The stationary core of a six-pole servo motor is a pack of identical sheets, 135 mm long. This task is one sheet. All sizes are from the shaft axis.

- Rotor inside: 103.6 mm diameter, running gap 0.7 mm
- Housing outside: aluminium, bore 170 JS7; the pack must stay tight in it with both at 120 °C, yet enter when only the housing is at 160 °C
- Winding: 36 coil sides, evenly spaced, the first 5° from the horizontal; each has 40 wires of 1.12 mm, fed in from the bore, inside insulation 0.25 mm thick
- Flux: about 4.3 mWb a pole, at 150 Hz
- A 3 mm guide rod runs along the rim at 60°, half in the housing
- Sheets must form a solid pack without welds or rivets
- 108,000 sheets a year

At 108,000 a year a stamping die pays. I use M400-50A, 0.5 mm thick, from strip coated with bonding varnish, so that 270 sheets bake into a solid pack.

The flux sets the iron. Parallel teeth 5 mm wide see about 1.57 × 4.3 mWb / (6 × 5 × 135 mm²) = 1.67 T at the peak. The ring behind the slots, 12.6 mm deep, carries half the flux at 1.26 T. Parallel teeth leave pear-shaped slots of about 105 mm², of which the wires' copper fills 39 mm². That is loose enough for winding by hand. The 2.6 mm mouth lets the wires in a few at a time.

The bore is 105 mm for the running gap. The outside is 170.3 ±0.06 mm, 0.22 to 0.38 mm larger than the housing bore: heat opens the housing by 0.56 mm for fitting, while 120 °C on both costs only 0.19 mm of grip. A notch of 2 mm radius at 60° takes the guide rod.

The model, in build123d:

```python
"""Stator lamination."""

from functools import cache
from math import cos, radians, sin, tan
from build123d import *

STATOR_D = 170
STATOR_SHRINK = 0.3
INDEX_D, INDEX_ANGLE = 4, 60  # a notch in the sheet's rim, facing a groove in the housing's bore, for a loose 3 mm guide rod
SHEET_T = 0.5
STATOR_BORE = 105
SLOTS = 36
SLOT_PITCH = 360 / SLOTS
FIRST_SLOT = SLOT_PITCH / 2
TOOTH_W, SLOT_MOUTH, SLOT_SHOULDER, SLOT_CENTRE = 5, 2.6, 53.7, 69
SLOT_R = SLOT_CENTRE * sin(radians(FIRST_SLOT)) - TOOTH_W / 2


def polar(r, angle):
    return r * cos(radians(angle)), r * sin(radians(angle))


def slot_half_width(u):
    """Half the width of a slot at u from the axis: the teeth have parallel sides."""
    return u * tan(radians(FIRST_SLOT)) - TOOTH_W / 2 / cos(radians(FIRST_SLOT))


def pear(foot, foot_half, centre, r):
    """A slot-shaped outline along X: flat at its foot, round at its head."""
    dx, dy = polar(r, 90 + FIRST_SLOT)
    with BuildSketch() as outline:
        with BuildLine():
            Polyline((centre + dx, dy), (foot, foot_half), (foot, -foot_half), (centre + dx, -dy))
            ThreePointArc((centre + dx, -dy), (centre + r, 0), (centre + dx, dy))
        make_face()
    return outline.sketch


def slot_outline():
    return pear(SLOT_SHOULDER, slot_half_width(SLOT_SHOULDER), SLOT_CENTRE, SLOT_R)


@cache
def make_stator_lamination():
    with BuildPart() as sheet:
        with BuildSketch():
            Circle((STATOR_D + STATOR_SHRINK) / 2)
            Circle(STATOR_BORE / 2, mode=Mode.SUBTRACT)
            with PolarLocations(0, SLOTS, FIRST_SLOT):
                add(slot_outline(), mode=Mode.SUBTRACT)
            with PolarLocations(SLOT_SHOULDER, SLOTS, FIRST_SLOT):
                Rectangle(4, SLOT_MOUTH, mode=Mode.SUBTRACT)
            with Locations(polar(STATOR_D / 2, INDEX_ANGLE)):
                Circle(INDEX_D / 2, mode=Mode.SUBTRACT)
        extrude(amount=SHEET_T)
    return sheet.part


result = make_stator_lamination()
```
